A belt drive at a robot's elbow needs a cover, which also carries a touch-sensing pad. Datum: the driven pulley's axis and the casting's rim face; x points away from the shoulder.

- Rim outline: radius 80 at (0, 0) and 58 at (−176, 15), joined by tangents.
- M4 threads in the rim: (0, −75), (13, 74), (63, −41), (69, 29), (−218, −17), (−212, 54), (−101, −55), (−91, 71).
- A 1.5 mm foam seal on the rim must be squeezed to 1 mm.
- Pulleys at (0, 0) and (−176, 22) reach 8.5 mm above the rim. The belt's two runs pass between them, 33 mm apart inside. The motor's shaft stands out of the second pulley and ends 9 mm above the rim.
- The pad's holder stands 14 mm above the rim on 2.9 mm tapping screws at (−50, 7) and (−70, 7), and pulls with 40 N.
- Two 10 × 3 mm magnets at (−165, 42) and (25, −40) stand 2 mm proud and pull with 20 N each.
- 200 a year, wiped daily.

The cover is a shallow dish with bosses, notches and pockets, which one moulding gives complete. PC-ABS is tough and takes paint. The outer walls have 2° of draft and the top edge is rounded 10 mm.

The wall is 2.5 mm, so the inside of the roof lies 11.5 mm above the rim and clears the pulleys by 3 mm and the end of the motor's shaft by 2.5 mm.

Each of the eight screws sits in a notch open to the edge, on 2 mm of plastic. Below it a foot stands 1 mm down onto the rim. The feet, not the screw torque, set the seal's squeeze.

Two bosses with 2.3 mm holes take the holder's tapping screws. They hang 9 mm below the top face, deeper than the top of the belt, which is possible because they stand between its two runs.

The magnet pockets are 1 mm deep. That leaves 1.5 mm of wall under each magnet and lets it stand 2 mm proud.

The part in FreeCAD (millimetres):

```python
"""Arm belt cover.

x is measured from the shoulder's axis and z from the arm's middle plane: the driven pulley's axis lies at x = 560, y = 0, and the rim's face at z = 100.
"""

import math
import FreeCAD as App
import Part
from FreeCAD import Vector

UPPER_ARM = 560
FORK_RIM, FORK_COVER = 100, 114
GASKET = 1
ARM_CHEEK = ((UPPER_ARM, 0, 80), (384, 15, 58))
RIM = 10  # land for a cover's gasket and screws
MAGNET = 10
CARRIER_SCREWS = [(-10, 0), (10, 0)]
COVER_MAGNETS = ([(395, 42), (585, -40)], FORK_COVER + 2)  # points and height
CLEAR = {4: 4.5}


def polar(r, angle, at=(0, 0)):
    return at[0] + r * math.cos(math.radians(angle)), at[1] + r * math.sin(math.radians(angle))


def grown(outline, by):
    return tuple((u, v, r + by) for u, v, r in outline)


def tangents(outline):
    """The direction from the first circle to the second, and the angle from it to where the tangents touch."""
    a, b = outline
    return math.degrees(math.atan2(b[1] - a[1], b[0] - a[0])), math.degrees(math.acos((a[2] - b[2]) / math.dist(a[:2], b[:2])))


def outline_face(outline, z):
    (a, b), (way, spread) = outline, tangents(outline)

    def on(c, angle):
        return Vector(*polar(c[2], way + angle, c), z)

    return Part.Face(Part.Wire([
        Part.Arc(on(a, spread), on(a, 180), on(a, -spread)).toShape(),
        Part.makeLine(on(a, -spread), on(b, -spread)),
        Part.Arc(on(b, -spread), on(b, 0), on(b, spread)).toShape(),
        Part.makeLine(on(b, spread), on(a, spread)),
    ]))


def slab(outline, z0, z1):
    return outline_face(outline, z0).extrude(Vector(0, 0, z1 - z0))


def drafted(outline, z0, z1, draft):
    """A slab that widens upwards by the draft, in degrees."""
    by = (z1 - z0) * math.tan(math.radians(draft))
    return Part.makeLoft([outline_face(outline, z0).OuterWire, outline_face(grown(outline, by), z1).OuterWire], True, True)


def largest(shape):
    return max(shape.Solids, key=lambda s: s.Volume)


def cover_screws(outline):
    """Screws round a cheek's rim, symmetric about its long axis."""
    (a, b), (way, spread) = grown(outline, -RIM / 2), tangents(outline)
    points = [polar(c[2], way + s * angle, c) for c, angles in ((a, (95, 152)), (b, (42,))) for angle in angles for s in (1, -1)]
    middle = [(p + q) / 2 for p, q in zip(a, b)]
    return points + [polar(middle[2], way + s * spread, middle) for s in (1, -1)]


SEAT = (500, 7)
ARM_SCREWS = cover_screws(ARM_CHEEK)

COVER_GRIP, COVER_WALL, COVER_FOOT, MOULD_DRAFT = 2, 2.5, 3.1, 2  # under the screws' heads; elsewhere; radius; degrees


def to_the_edge(outline, p, r):
    """A slot from a screw out through the rim."""
    spine = Part.makeLine(Vector(*outline[0][:2], 0), Vector(*outline[1][:2], 0))
    screw = Vector(*p, 0)
    nearest = spine.distToShape(Part.Vertex(screw))[1][0][0]
    out = screw + (screw - nearest).normalize() * RIM
    return (*p, r), (out.x, out.y, r)


def cover(outline, screws, edge):
    """A dished cover, seen from its own side. Each screw has a notch, and a foot that stands on the rim and sets the gasket's squeeze."""
    low, top = FORK_RIM + GASKET, FORK_COVER

    def dish(i):
        solid = drafted(grown(outline, -i), low, top - i, -MOULD_DRAFT)
        return solid.makeFillet(edge - i, [e for e in solid.Edges if e.CenterOfMass.z > top - i - 0.001])

    def notch(p, r, z):
        return drafted(to_the_edge(outline, p, r), z, z + 20, MOULD_DRAFT)

    hollow = largest(dish(COVER_WALL).cut([notch(p, 6, low - 1) for p in screws]))
    part = dish(0).cut([hollow] + [notch(p, 4.1, low + COVER_GRIP) for p in screws])
    under = slab(grown(outline, -0.3), low - GASKET, low)
    part = part.fuse([under.common(slab(to_the_edge(outline, p, COVER_FOOT), 0, top)) for p in screws]).removeSplitter()
    return part.cut([Part.makeCylinder(CLEAR[4] / 2, top - low + GASKET + 1, Vector(*p, low - GASKET - 1)) for p in screws])


def screw_bosses(part, points, top):
    """Bosses under a cover's skin, for thread-forming screws."""
    part = part.fuse([Part.makeCone(5.8 / 2, 6.2 / 2, 8, Vector(*p, top - 9)) for p in points]).removeSplitter()
    return part.cut([Part.makeCylinder(2.3 / 2, 8.5, Vector(*p, top - 7.5)) for p in points])


def magnet_pockets(part):
    points, z = COVER_MAGNETS
    return part.cut([Part.makeCone((MAGNET + 0.2) / 2, (MAGNET + 0.4) / 2, 3, Vector(*p, z - 3)) for p in points])


def make_arm_belt_cover():
    part = cover(ARM_CHEEK, ARM_SCREWS, 10)
    part = screw_bosses(part, [(SEAT[0] + u, SEAT[1] + v) for u, v in CARRIER_SCREWS], FORK_COVER)
    return magnet_pockets(part).removeSplitter()


result = make_arm_belt_cover()
Part.show(result)
```
